- Fixed anchor for one return spring in a breaker pole.
- Datum: the inner face of a 3 mm steel plate with a 5.5 mm hole. The post stands square to it.
- The spring pulls sideways in a plane 10 mm from that face. Its hook is of 1.6 mm wire, 8.8 mm clear inside, and is put on by hand over the post's free end.
- The hook must not wander along the post as the spring's direction changes.
- Pull: 18 N with the contacts open, about 70 N closed.
- An M5 nut, 4.7 mm high, goes on the plate's far side.
- Number a year: 3,000.

A small round part with one shoulder is quickest from the lathe, so I use free-cutting steel and zinc-plate it.

The body is 8 mm in diameter, which the 8.8 mm hook passes over, and 16 mm long. A neck 2 mm wide and 5 mm in diameter, centred 10 mm from the shoulder, catches the 1.6 mm wire and keeps it in its plane. The 5 mm of full diameter beyond the neck stops the hook from slipping off.

An M5 stud, 9 mm long, passes through plate and nut with 1.3 mm to spare; its end is chamfered 0.5 mm. The pull bends the post by 70 N × 10 mm = 0.7 N m. Even if the thread's root carried all of it, that would be about 100 MPa.

The model, in build123d:

```python
"""Anchor post."""

from build123d import *

PIN_CHAMFER = 0.5
ANCHOR_X = 45
POST_D, POST_NECK, POST_NECK_W, POST_STUD, POST_END_X, RETURN_X = 8, 5, 2, 9, 29, 35
UP = (Align.CENTER, Align.CENTER, Align.MIN)
DOWN = (Align.CENTER, Align.CENTER, Align.MAX)


def ring(outside, bore, length):
    with BuildPart() as part:
        Cylinder(outside / 2, length, align=UP)
        Hole(bore / 2)
    return part.part


shoulder_x = ANCHOR_X

with BuildPart() as part:
    Cylinder(POST_D / 2, shoulder_x - POST_END_X, align=DOWN)
    Cylinder(5 / 2, POST_STUD, align=UP)
    chamfer(part.edges().sort_by(Axis.Z)[-1], PIN_CHAMFER)
    with Locations((0, 0, RETURN_X - shoulder_x - POST_NECK_W / 2)):
        add(ring(POST_D + 1, POST_NECK, POST_NECK_W), mode=Mode.SUBTRACT)

result = part.part
```
